The wavelength knob of a spectrophotometer turns this upright shaft, with cams at its foot and a dial near its top; 3,000 are made a year. Heights from the lower end, in mm: cams 0 to 8; their hub 8 to 16, with an M4 set screw at 12; bronze bushes of 8 mm bore at 16 to 24 and 56 to 64; a keyed washer to 65.5; the dial's hub 77 to 85, with an M4 stop screw at 81; the knob's grip 89.5 to 104. Keyed bores have their flat 2.5 mm from the axis, all on one side. An M3 screw enters 5.6 mm from the top to hold the knob. A spring pushes the dial's hub upward with 54 N. A hand may push the knob sideways with 20 N at height 111. Spilled water may reach the shaft.

Stainless 303 turns freely and bears a spill. The journals are ground to 7.97 mm, 0.03 under the bushes' bore.

The flats lie 2.5 mm from the axis. The lower runs from 8.5 to 15.5 mm and stops before the bush, which then bears on a full round. The upper runs from 63.5 mm to the top and serves washer and knob alike.

The cams' hub and the dial's hub both take the spring's 54 N, and a set screw on a plain flat holds it by friction alone. At the cams the flat's end would stop a slip after 1.5 mm. At the dial the flat runs on to the top, so I mill a seat there, 0.8 mm deeper than the flat and 4.2 mm wide, and the M4 screw's tip sits between its shoulders. This is the weakest section. Counting only the 5.7 mm round that fits inside it, the sideways push gives 20 x 32 / 18 = 36 MPa. The M3 thread is 8 mm deep and ends well above the seat. Both ends have 0.5 mm chamfers.

The model, in FreeCAD:

```python
"""Camshaft."""

import FreeCAD as App
import Part
from FreeCAD import Vector

CHAMFER = 0.5
BOX_UNDER = 45
BUSH_FLANGE = 2
CAM_BOSS = (BOX_UNDER, 89)
SHAFT_D = 7.97
FLAT = 2.5
SHAFT_TOP = 131
HUB_H = 8
CAM_T = 4
CAM_HUB_Z = BOX_UNDER - BUSH_FLANGE - HUB_H
CAM_Z = CAM_HUB_Z - 2 * CAM_T
DIAL_HUB_Z = 104
SHAFT_L, SHAFT_TAP = SHAFT_TOP - CAM_Z, 8
WASHER_Z = CAM_BOSS[1] + BUSH_FLANGE
SHAFT_FLATS = [(CAM_HUB_Z + 0.5 - CAM_Z, CAM_HUB_Z + HUB_H - 0.5 - CAM_Z), (WASHER_Z - 0.5 - CAM_Z, SHAFT_L)]
SCREW_SEAT, SCREW_SEAT_W, SCREW_SEAT_Z = 1.7, 4.2, DIAL_HUB_Z + HUB_H / 2 - CAM_Z


def turned(*outline):
    """The outline, as radius and z, turned about the z axis."""
    points = [Vector(x, 0, z) for x, z in outline]
    face = Part.Face(Part.makePolygon(points + points[:1]))
    return face.revolve(Vector(0, 0, 0), Vector(0, 0, 1), 360)


r = SHAFT_D / 2
shaft = turned((0, 0), (r - CHAMFER, 0), (r, CHAMFER), (r, SHAFT_L - CHAMFER), (r - CHAMFER, SHAFT_L),
               (1.5, SHAFT_L), (1.5, SHAFT_L - SHAFT_TAP), (1.25, SHAFT_L - SHAFT_TAP), (1.25, SHAFT_L - SHAFT_TAP - 2), (0, SHAFT_L - SHAFT_TAP - 2.75))
for low, high in SHAFT_FLATS:
    shaft = shaft.cut(Part.makeBox(r, SHAFT_D, high - low, Vector(FLAT, -r, low)))
# the stop screw's tip sits here and holds the dial's hub against the brake spring
shaft = shaft.cut(Part.makeBox(r, SHAFT_D, SCREW_SEAT_W, Vector(SCREW_SEAT, -r, SCREW_SEAT_Z - SCREW_SEAT_W / 2)))

result = shaft
Part.show(result)
```
